Flywheel for the weapon of a 150 g combat robot: it carries a steel blade on top and should store as much energy as possible for about 12 g. Datum: its top face on the spin axis; x along the blade.

- Blade: screwed down through four 2.8 mm holes at (±21.6, ±4), with M2.5 × 4 screws through 1 mm of steel.
- Hub: a 4.97 mm spigot reaches 3.1 mm below the datum. Its M4 thread starts at −4.2, where a thin nut, 7 mm across flats, clamps the disc.
- Lock: a pin about 2.8 mm thick comes down 3 mm below the datum, at radius 15.5 and −143 degrees.
- Room: 55 mm across, 9 mm deep.
- Up to 20,000 rpm, with blows through the blade screws.
- Quantity: one a year.

Energy per gram calls for mass at the rim. A plain solid aluminium disc 50 mm across and 7.5 deep would weigh 40 g; tapered at the rim and hollowed from below to a 0.8 mm web it weighs about 12 g. Below a 2 mm band the rim tapers to 44.5 mm, which saves 3 g.

The blade screws sit 22 mm out, and a round 42.5 mm hollow would break into their threads. Two flats, 38.4 mm apart, keep the rim thick there. So the hollow is milled, while top face, rim and bore are turned in one chucking to run true. The M2.5 threads are 3.7 mm deep for the 3 mm of screw that enters.

A 9 mm boss, 4.2 mm deep, gives the spigot length and the nut a seat. The lock hole is 3.4 mm, so the pin drops in easily. It is 0.3 g mm out of balance, to be scraped off inside the rim once the rotor is assembled.

The model, in build123d:

```python
"""Disc."""

from math import radians, tan
from build123d import *

BLADE_TURN = 8
BLADE_SCREW_X = 21.6
BLADE_SCREW_Y = 4
DISC_D, DISC_FOOT_D, DISC_H, DISC_BAND, DISC_BORE, DISC_CHAMFER = 50, 44.5, 7.5, 2, 5, 0.3
DISC_HOLLOW_D, DISC_WEB, DISC_BOSS_D, DISC_BOSS_H = 42.5, 0.8, 9, 4.2  # hollow underneath
DISC_HOLLOW_FLATS, DISC_HOLLOW_R = 38.4, 6  # the rim stays thick at the blade screws
DISC_TAP_DEPTH, DISC_DRILL_DEPTH = 3.7, 4.5
BLADE_SCREWS = [(i * BLADE_SCREW_X, j * BLADE_SCREW_Y) for i in (1, -1) for j in (1, -1)]
LOCK_R = 15.5
LOCK_TURN = 45
LOCK_DISC_HOLE = 3.4
LOCK_DISC_TURN = LOCK_TURN - BLADE_TURN - 180
HANGING = Align.CENTER, Align.CENTER, Align.MAX


def drill_point(d):
    return d / 2 / tan(radians(59))


def blind_hole(thread_d, thread_depth, drill_d, drill_depth):
    """The room of a tapped or reamed blind hole that runs down from z = 0."""
    with BuildPart(mode=Mode.PRIVATE) as hole:
        with BuildSketch(Plane.XZ):
            Polygon((0, 0), (0, -drill_depth - drill_point(drill_d)), (drill_d / 2, -drill_depth), (drill_d / 2, -thread_depth),
                    (thread_d / 2, -thread_depth), (thread_d / 2, 0), align=None)
        revolve(axis=Axis.Z)
    return hole.part


def disc_profile():
    """(radius, z) round the rim, from the top face down."""
    return [(DISC_D / 2 - DISC_CHAMFER, 0), (DISC_D / 2, -DISC_CHAMFER), (DISC_D / 2, -DISC_BAND), (DISC_FOOT_D / 2, -DISC_H)]


def hollow_sketch():
    with BuildSketch(mode=Mode.PRIVATE) as hollow:
        Circle(DISC_HOLLOW_D / 2)
        Rectangle(DISC_HOLLOW_FLATS, DISC_D, mode=Mode.INTERSECT)
        fillet(hollow.vertices(), DISC_HOLLOW_R)
    return hollow.sketch


screw_hole, hollow = blind_hole(2.5, DISC_TAP_DEPTH, 2.05, DISC_DRILL_DEPTH), hollow_sketch()
with BuildPart() as disc:
    with BuildSketch(Plane.XZ):
        Polygon(*reversed([(0, 0), *disc_profile(), (0, -DISC_H)]), align=None)
    revolve(axis=Axis.Z)
    with BuildSketch(Plane.XY.offset(-DISC_WEB)):
        add(hollow)
    extrude(amount=-DISC_H, mode=Mode.SUBTRACT)
    Cylinder(DISC_BOSS_D / 2, DISC_BOSS_H, align=HANGING)
    CounterSinkHole(DISC_BORE / 2, DISC_BORE / 2 + DISC_CHAMFER, DISC_H, 90)
    with Locations(*BLADE_SCREWS):
        add(screw_hole, mode=Mode.SUBTRACT)
    with PolarLocations(LOCK_R, 1, start_angle=LOCK_DISC_TURN):
        Hole(LOCK_DISC_HOLE / 2)

result = disc.part
```
